- One of the two side plates of a log grapple's head; they stand 220 mm apart and carry the jaws and their cylinder.
- Datum: the middle of the top edge, x to the right, z up.
- Jaw pivots at (−305, −275) and (305, −275), cylinder pin at (335, −127). All three pins are 39.96 mm in diameter and pass through both plates.
- Each pin's flag is held by an M12 screw 72 mm from the pin, at −45, 211 and 165 degrees in that order, anticlockwise from +x.
- A top plate 220 mm long lies across the top edges of both plates and is welded to them.
- Gripped stems press up against the lower edge, about 400 mm down, and must not slide.
- The cylinder pushes back with up to 190 kN, shared by both plates.
- Outdoors, hard knocks; six a year.

The cylinder's pin sets the thickness. Each plate takes 95 kN, and 15 mm gives 95,000 / (40 × 15) = 158 MPa in the hole, which S355 bears. Metal with a radius of 70 to 74 mm surrounds each pin. At the cylinder's pin that leaves about 50 mm beside the hole, so tearing out would need 95,000 / (2 × 50 × 15) = 63 MPa of shear, which is low.

The outline runs round the three pins like a belt and narrows to 284 mm at the top, where the top plate is welded.

The lower edge has teeth at 20 mm pitch and 5 mm deep over 380 mm, along a shallow arch, to bite into the bark. The laser cuts them at no extra set-up.

The pin holes are 40.4 mm. Both plates are welded on mandrels through them, so the pins still pass afterwards. The flag screws are tapped into the plate. A slot of 200 × 68 mm lies under the top.

The model, in CadQuery:

```python
"""Head plate, drawn flat: y is the brief's z, and the middle of the top edge lies at (0, -325)."""

import math
import cadquery as cq

FLANGE_Z = -305
HEAD_T = 15
TOP_T = 20
JAW_PIN = 40
RIGHT_PIVOT, LEFT_PIVOT, RAM_BASE = (305, -600), (-305, -600), (335, -452)
FLAG_L = 72
FLAGS = [(LEFT_PIVOT, -45), (RIGHT_PIVOT, 211), (RAM_BASE, 165)]
WINDOW_Z, WINDOW = -395, (200, 68)
SAW_HALF, SAW_PITCH, SAW_DEPTH, SAW_ARCH, HEAD_FOOT = 190, 20, 5, 8, -725  # the teeth along the head's lower edge
SHOULDER = [(142, FLANGE_Z - TOP_T), (285, -384)]
PLAY = 0.4  # the pin holes are cut this much over JAW_PIN


def polar(centre, radius, angle):
    return (centre[0] + radius * math.cos(math.radians(angle)), centre[1] + radius * math.sin(math.radians(angle)))


def heading(a, b):
    return math.degrees(math.atan2(b[1] - a[1], b[0] - a[0]))


def closed(corners):
    """A closed wire from corners (start, middle, end); a sharp corner has all three in one place."""
    here = corners[0][0]
    wire = cq.Workplane("XY").moveTo(*here)
    for start, middle, end in corners:
        if math.dist(here, start) > 1e-6:
            wire = wire.lineTo(*start)
        if math.dist(start, end) > 1e-6:
            wire = wire.threePointArc(middle, end)
        here = end
    return wire.close()


def belt(wheels):
    """The outline of a belt laid anticlockwise round circles (x, y, radius); a negative radius is a hollow."""
    normals = [heading(a, b) - math.degrees(math.acos((a[2] - b[2]) / math.dist(a[:2], b[:2]))) for a, b in zip(wheels, wheels[1:] + wheels[:1])]
    corners = []
    for circle, arrive, leave in zip(wheels, normals[-1:] + normals[:-1], normals):
        sweep = (leave - arrive) % 360 - 360 * (circle[2] < 0)
        corners.append(tuple(polar(circle, circle[2], arrive + sweep * part) for part in (0, 0.5, 1)))
    return closed(corners)


FLAG_SCREWS = [polar(pin, FLAG_L, angle) for pin, angle in FLAGS]


def saw_edge():
    """Teeth along a shallow arch, which keep a gripped stem from sliding."""
    return [(x, HEAD_FOOT + SAW_ARCH * (1 - (x / SAW_HALF) ** 2) + SAW_DEPTH * (k % 2)) for k, x in enumerate(range(-SAW_HALF, SAW_HALF + 1, SAW_PITCH // 2))]


def make_head_plate():
    top = FLANGE_Z - TOP_T
    plate = belt([(-SHOULDER[0][0], top, 0), (*LEFT_PIVOT, 72), (-205, HEAD_FOOT + 30, 30), (205, HEAD_FOOT + 30, 30), (*RIGHT_PIVOT, 74), (392, -535, -26), (*RAM_BASE, 70),
                  (*polar(SHOULDER[1], 12, heading(*SHOULDER) + 90), -12), (*SHOULDER[0], 0)]).extrude(HEAD_T)
    teeth = (
        cq.Workplane("XY")
        .polyline([(-SAW_HALF, HEAD_FOOT - 1), *saw_edge(), (SAW_HALF, HEAD_FOOT - 1)])
        .close()
        .extrude(HEAD_T)
    )
    window = cq.Workplane("XY").center(0, WINDOW_Z).slot2D(*WINDOW).extrude(HEAD_T)
    # both plates are welded on mandrels through these
    pins = cq.Workplane("XY").pushPoints([pin for pin, _ in FLAGS]).circle((JAW_PIN + PLAY) / 2).extrude(HEAD_T)
    screws = cq.Workplane("XY").pushPoints(FLAG_SCREWS).circle(12 / 2).extrude(HEAD_T)
    return plate.cut(teeth).cut(window).cut(pins).cut(screws)


result = make_head_plate()
```
